One pole of a screw terminal, 7.5 mm pitch, set side by side in rows of four and six: 200,000 a year.

Datum: screw axis, at the underside of the current bar. y runs toward the transformer, z up.
- Steel cage 6.3 wide, 5 long, 12 high; rises 4.2 from z = -7.8.
- Brass bar 1 thick: tongue at z 0 to 1, from y = -3.4; leg down at y 5 to 6; solder lug sloping back to z = -14, soldered from below.
- M3 x 8 screw, head 5.5 x 2, underside at z = 9, turned from above at 0.5 N m. It must not fall out.
- Ledge to fix to: upright plate, front at y = 8.5, top at z = -2, 1.3 thick, 10 high, with a cell 6.8 wide and 3.7 deep behind it.
- End plate, 1.2 thick: goes on the pegs of the one pole in each row whose open side has no neighbour.
- Transformer's flange below: top at z = -22, reaching out to y = 0.5; it keeps fingers from the solder lugs.

Wire to 4 mm², stripped 10, enters from -y. Finger-safe; 6.3 mm creepage between screws at 400 V; flame-retardant.

Three loose metal parts must go in, so the pole is open on one side and the next pole shuts it, or the end plate at the row's end. A 6.5 mm pocket in a 7.5 mm pitch leaves a 1 mm wall. The pockets then open along the mould's pull; slides form the wire funnel and the screwdriver's hole. PA6 V0 meets the flame need and is tough enough for a snap.

The wire mouth, 5 x 9.6 mm, narrows in 2 mm to a 3.3 x 3.5 mm throat, so strands are gathered and a finger is stopped.

A 2.7 mm roof with a 4.2 mm hole keeps the 5.5 mm head captive. The seam between poles is not sealed, so the shortest creepage runs up one well, across to the seam, down it and in to the next head: 2.7 + 2.15 + 2.7 + 0.5 = 8.05 mm, above the 6.3 mm needed.

A slot carries the bar's tongue at both ends. Behind the ledge plate a leg about 2.6 mm thick hooks 0.5 mm under it; bending by that much strains it about 2%. Two pegs, 0.1 mm oversize, and a key join each pole to its neighbour.

CAD program (CadQuery, mm):

```python
"""Terminal housing."""

from math import radians, tan
import cadquery as cq

DRAFT = 0.6
SLOPE = tan(radians(DRAFT))
PLATE_H = 10
PLATE_T = 1.3
PITCH = 7.5
WALL = 1
END_T = 1.2
POCKET_W = PITCH - WALL
FACE_Y, TOWER_Y, HUMP_Y, BACK_Y, HEEL_Y = -6.3, 3.6, 7.1, 8.5, 12.7
TOP_Z, HUMP_Z, BAY_Z, SEAT_Z, BASE_Z, SKIRT_Z = 14, 5.5, 0, -2, -15.2, -17.9
SKIRT_Y, BASE_Y, BOSS_Y = -2.8, 1.6, 4.6
FIN = [(HEEL_Y, 0.3), (6, 8.1), (4, 9.2)]
BEAD_AT, BEAD_R = (-5.8, 11.3), 1.5
PEGS, PEG_GRIP, PEG_LEAD = [((-5.6, 11.3), 1.4), ((6.4, -12.1), 2)], 0.1, 0.2
KEY_AT, KEY, KEY_DEPTH = (3.1, 5.5), (1, 3.6), 0.5
GROOVE_AT, GROOVE, GROOVE_DEPTH = (-2.3, 6.1), (1, 12.4), 0.2
BARB, BARB_L, ARM_W, ARM_PLAY = 0.5, 3, 5.7, 0.15
DRIVER_HOLE, POCKET_R, PLAY = 4.2, 0.25, 0.3
BAR_T = 1
BAR_R = 1
BAR_PLAY = 0.1
TIP_Y = -3.4
LEG_Y = 5
KNEE_Z = -7.2
LUG_L = 9
LUG_ANGLE = 45
CAGE_L = 5
CAGE_FLOOR = 3.6
WIRE_W = 3.3
WIRE_H = 3.5
WIRE_END = 3.9
OPENING = 4.2
FLOOR_Z = -OPENING - CAGE_FLOOR
MOUTH, MOUTH_Z = (5, 9.6), -0.7
FUNNEL_L = 2  # short and steep to a low throat, so that it stops the IEC 61032 finger
SCREW_L = 8
HEAD_D = 5.5
HEAD_H = 2
HEAD_Z = BAR_T + SCREW_L
ROOF_Z = HEAD_Z + HEAD_H + PLAY
# the solder lug's upper face; it runs toward -y
LUG = cq.Location((0, LEG_Y, KNEE_Z), (1, 0, 0), 90 - LUG_ANGLE)
OPEN_X = -POCKET_W / 2
SHUT_X = OPEN_X + PITCH


def outline(points):
    return cq.Sketch().face(cq.Wire.makePolygon([cq.Vector(y, z, 0) for y, z in points], close=True))


def drafted(sketch, x, depth):
    """The sketch extruded from the plane at x, narrowing by the mould's draft."""
    return cq.Workplane("YZ", origin=(x, 0, 0)).placeSketch(sketch).extrude(depth, taper=DRAFT)


def pole():
    """Convex blocks that overlap, so that the drafted inside corners stay sharp."""
    heel, crest, root = FIN
    skirt_slope = (BASE_Z - SKIRT_Z) / (BASE_Y - SKIRT_Y)
    tower = outline([(FACE_Y, TOP_Z), (FACE_Y, SKIRT_Z), (SKIRT_Y, SKIRT_Z),
                     (root[0], SKIRT_Z + (root[0] - SKIRT_Y) * skirt_slope), (root[0], TOP_Z)])
    tower = tower.vertices("<X").fillet(WALL / 2)
    base = outline([(SKIRT_Y, BASE_Z), (BACK_Y, BASE_Z), (BACK_Y, BAY_Z), (SKIRT_Y, BAY_Z)])
    inner = (2 * root[0] - crest[0], 2 * root[1] - crest[1])  # the fin's slope, run on into the tower
    fin = outline([(inner[0], SEAT_Z), (HEEL_Y, SEAT_Z), heel, crest, inner])
    bead = cq.Solid.makeCone(BEAD_R, BEAD_R - PITCH * SLOPE, PITCH,
                             cq.Vector(OPEN_X, *BEAD_AT), cq.Vector(1, 0, 0))
    return (
        drafted(tower, OPEN_X, PITCH)
        .union(drafted(base, OPEN_X, PITCH))
        .union(drafted(fin, OPEN_X, PITCH))
        .union(cq.Workplane(obj=bead))
    )


def snap_arm():
    """A stout leg that bears on the back of the ledge's plate; its barb catches under the plate."""
    y, barb_z = BACK_Y + PLATE_T + PLATE_H * SLOPE, SEAT_Z - PLATE_H - ARM_PLAY
    end_z = barb_z - BARB_L
    leg = outline([(y, SEAT_Z + PLAY), (y, barb_z - BARB), (y + 2 * PLAY, end_z),
                   (HEEL_Y - PLAY, end_z), (HEEL_Y - BAR_PLAY, SEAT_Z + PLAY)])
    barb = outline([(y - BARB, barb_z), (y + PLAY, end_z), (y + 2 * BARB, end_z), (y + 2 * BARB, barb_z)])
    return drafted(leg, -ARM_W / 2, ARM_W).union(drafted(barb, -ARM_W / 2, ARM_W))


def bar_slot():
    """Carries the bar at both ends of its tongue."""
    miter = tan(radians(LUG_ANGLE / 2))
    sides, bends = [], []
    for d in (-BAR_PLAY, BAR_T + BAR_PLAY):
        corner, knee = (LEG_Y + d, d), (LEG_Y + d, KNEE_Z - d * miter)
        tip = (LUG * cq.Location((0, -LUG_L - BAR_PLAY, -d))).toTuple()[0][1:]
        sides.append([(TIP_Y - BAR_PLAY, d), corner, knee, tip])
        bends += [(corner, BAR_R + d), (knee, BAR_R + d)]
    slot = outline(sides[0] + sides[1][::-1])
    for (y, z), radius in bends:
        slot = slot.reset().vertices(cq.selectors.NearestToPointSelector((y, z, 0))).fillet(radius)
    return drafted(slot, OPEN_X, POCKET_W)


def pole_hollows():
    """All that opens to a pole's side."""
    front, half, shelf = FACE_Y + WALL, (CAGE_L + PLAY) / 2, FLOOR_Z - WALL
    core_y, core_h = -half - WALL, HEAD_Z - PLAY - HUMP_Z
    pockets = [
        # bay beside the fin
        [(TOWER_Y, TOP_Z + WALL), (TOWER_Y, HUMP_Z), (HUMP_Y, HUMP_Z), (HUMP_Y, BAY_Z),
         (HEEL_Y + WALL, BAY_Z), (HEEL_Y + WALL, TOP_Z + WALL)],
        # cage pocket, and room for the wire's end behind it
        [(-half, HEAD_Z), (-half, FLOOR_Z), (half, FLOOR_Z), (half, -OPENING), (WIRE_END, -OPENING),
         (WIRE_END, WIRE_H - OPENING), (half, WIRE_H - OPENING), (half, HEAD_Z)],
        # cored front wall and hump
        [(front, HUMP_Z), (core_y, HUMP_Z), (core_y, HUMP_Z + core_h), (front, HUMP_Z + core_h)],
        [(TOWER_Y, BAR_T + WALL), (HUMP_Y - WALL, BAR_T + WALL),
         (HUMP_Y - WALL, HUMP_Z - WALL), (TOWER_Y, HUMP_Z - WALL)],
        # chamber round the solder lug, open below, with the front wall's lower core
        [(front, shelf - WALL + core_h), (front, SKIRT_Z + WALL), (SKIRT_Y - PLAY, SKIRT_Z + WALL),
         (SKIRT_Y - PLAY, SKIRT_Z - WALL), (BOSS_Y, SKIRT_Z - WALL), (BOSS_Y, shelf),
         (core_y, shelf), (core_y, shelf - WALL + core_h)],
    ]
    hollows = bar_slot()
    for points in pockets:
        hollows = hollows.union(drafted(outline(points).vertices().fillet(POCKET_R), OPEN_X, POCKET_W))
    # seat that keeps the screw's head captive
    r = (HEAD_D + PLAY) / 2
    seat = (
        cq.Workplane("XY", origin=(0, 0, ROOF_Z))
        .moveTo(OPEN_X, -r)
        .lineTo(0, -r)
        .threePointArc((r, 0), (0, r))
        .lineTo(OPEN_X, r)
        .close()
        .extrude(-HEAD_H - 2 * PLAY)
    )
    return hollows.union(seat)


def wire_funnel():
    throat, wire_z = (WIRE_W, WIRE_H), WIRE_H / 2 - OPENING
    sections = [
        cq.Workplane("XZ", origin=(0, y, z)).rect(*size).val()
        for y, z, size in ((FACE_Y, MOUTH_Z, MOUTH), (FACE_Y + FUNNEL_L, wire_z, throat), (-CAGE_L / 2, wire_z, throat))
    ]
    return cq.Workplane(obj=cq.Solid.makeLoft(sections, True))


part = pole().union(snap_arm()).cut(pole_hollows()).cut(wire_funnel())

# the screwdriver's well gives 8 of creepage to the next pole
part = part.cut(cq.Workplane("XY", origin=(0, 0, HEAD_Z)).circle(DRIVER_HOLE / 2).extrude(TOP_Z - HEAD_Z))

# sockets, and the pegs and key that go into the next pole
for at, d in PEGS:
    peg = (
        cq.Workplane("YZ", origin=(OPEN_X - END_T, *at))
        .circle((d + PEG_GRIP) / 2)
        .extrude(2 * END_T)
        .faces("<X")
        .edges()
        .chamfer(PEG_LEAD)
    )
    socket = cq.Workplane("YZ", origin=(SHUT_X, *at)).circle(d / 2).extrude(-2.5 * d)
    part = part.union(peg).cut(socket)

part = (
    part
    .union(cq.Workplane("YZ", origin=(OPEN_X, *KEY_AT)).box(KEY[0] - PLAY, KEY[1] - PLAY, 2 * KEY_DEPTH - PLAY))
    .cut(cq.Workplane("YZ", origin=(SHUT_X, *KEY_AT)).box(*KEY, 2 * KEY_DEPTH))
    .cut(cq.Workplane("YZ", origin=(SHUT_X, *GROOVE_AT)).box(*GROOVE, 2 * GROOVE_DEPTH))
)

result = part
```
